We need the pinion that turns the column of a heavy robot arm. It stands on a reducer's output carrier; take that face as zero, heights upward. The carrier has a 40 mm centre bore, six M12 threads on a 33 mm radius at ±20° from 0, 120 and 240°, and three undersize 12 mm pin holes on the same radius at 60, 180 and 300°.

The pinion drives a hardened ring of 105 teeth, module 6, 20°, whose teeth lie from 19 to 69 mm, at a centre distance of 375 mm that is adjustable by 0.5 mm. The ratio must be 5.25. It has a round room 144 mm across, under a cover at 72 mm.

Torque is 910 Nm in work and 3,200 Nm at the motor's peak, in both directions, in grease. Air must leave the reducer through the carrier's bore while oil is filled, and the way must then close. 300 a year.

The ratio gives 105 / 5.25 = 20 teeth, 132 mm over the tips, which leaves 6 mm of room all round. The teeth run the full 69 mm height, so they cover the ring's whole face.

Six M12 screws at about 55 kN each and a friction of 0.15 hold 6 x 55 x 0.15 x 33 = 1,630 Nm, half the peak. Three 12 mm dowels must share the torque, so their holes go right through: the carrier is reamed through them after the screws are tight. Screw heads sink 18 mm, and their pockets stay 9.5 mm inside the tooth roots.

A 39.96 mm spigot centres the pinion. A 9 mm bore vents the reducer and ends in an M10 x 1 thread for a plug.

It is turned from tempered 42CrMo4, ground on its seats, hobbed last and gas-nitrided. Nitriding leaves the flanks where the hob put them, so they need no grinding. Only 0.024 mm is taken off the tooth thickness, because the mesh is set at assembly.

CAD program (CadQuery, mm):

```python
"""Slew pinion."""

import math
import cadquery as cq

CLEARANCE = {12: 13.5}
COUNTERBORE = {12: 20}
SLIP = 0.04
LEAD_IN = 0.6
DOWEL = 12
REDUCER_BORE = 40
MODULE, TEETH = 6, 20
SET_BACKLASH = 0.004  # off each gear behind a reducer, whose mesh is set at assembly at its tightest place
DRIVE_FACE = 372
PINION_TOP = 441
PINION_HEIGHT = PINION_TOP - DRIVE_FACE
SPIGOT = 6
BORE = 9


def polar(r, angle):
    return r * math.cos(math.radians(angle)), r * math.sin(math.radians(angle))


def by_posts(r, *angles):
    """Places at each of a carrier's three posts."""
    return [polar(r, post + a) for post in (0, 120, 240) for a in angles]


def tooth_spaces(module, teeth, backlash, height):
    """All that lies outside involute teeth of 20 degrees, the first on the x axis."""
    pitch = module * teeth / 2
    base, root, low = pitch * math.cos(math.radians(20)), pitch - 1.25 * module, pitch - 0.85 * module

    def roll(r):
        return math.degrees(math.tan(math.acos(base / r)) - math.acos(base / r))

    def half(r):
        return (math.degrees((math.pi / 4 - backlash / 2) * module / pitch) + roll(pitch) - roll(max(r, base))) * max(1, base / r)

    foot, share = min(half(low) + math.degrees(0.33 * module / root), 170 / teeth), 0.3 + 2 / teeth
    # (radius, half angle) from root to tip, every other one the middle of an arc
    flank = [(root, foot), (root + 0.13 * module, (1 - share) * half(low) + share * foot)]
    flank += [(r, half(r)) for r in (low, base - 0.1 * module, base + 0.05 * module, pitch - 0.3 * module, pitch, pitch + 0.5 * module, pitch + module)]

    profile = cq.Workplane("XY").circle(module * (teeth + 4) / 2).moveTo(*polar(root, -foot))
    for a in (360 * k / teeth for k in range(teeth)):
        up = [polar(r, a - h) for r, h in flank]
        down = [polar(r, a + h) for r, h in reversed(flank)]
        for middle, end in zip(up[1::2], up[2::2]):
            profile = profile.threePointArc(middle, end)
        profile = profile.lineTo(*down[0])
        for middle, end in zip(down[1::2], down[2::2]):
            profile = profile.threePointArc(middle, end)
        profile = profile.lineTo(*polar(root, a + 360 / teeth - foot))
    return profile.close().extrude(height)


PINION_SCREWS, PINION_DOWELS = by_posts(33, -20, 20), by_posts(33, 60)

# The section of the turned piece as (r, z) corners, its outer corners broken
spigot_r = (REDUCER_BORE - SLIP) / 2
tip_r = MODULE * (TEETH + 2) / 2
bore_r = BORE / 2
section = [
    (spigot_r - LEAD_IN, -SPIGOT),
    (spigot_r, -SPIGOT + LEAD_IN),
    (spigot_r, 0),
    (tip_r - LEAD_IN, 0),
    (tip_r, LEAD_IN),
    (tip_r, PINION_HEIGHT - LEAD_IN),
    (tip_r - LEAD_IN, PINION_HEIGHT),
    (bore_r + LEAD_IN, PINION_HEIGHT),
    (bore_r, PINION_HEIGHT - LEAD_IN),
    (bore_r, -SPIGOT + LEAD_IN),
    (bore_r + LEAD_IN, -SPIGOT),
]

gear = (
    cq.Workplane("XZ")
    .polyline(section)
    .close()
    .revolve(360, (0, 0, 0), (0, 1, 0))
    .cut(tooth_spaces(MODULE, TEETH, SET_BACKLASH, PINION_HEIGHT))
)

result = (
    gear.faces(">Z")
    .workplane(origin=(0, 0, 0))
    .pushPoints(PINION_SCREWS)
    .cboreHole(CLEARANCE[12], COUNTERBORE[12], 18)
    .pushPoints([(0, 0)])
    .hole(10, 12)
    .pushPoints(PINION_DOWELS)
    .hole(DOWEL)
)
```
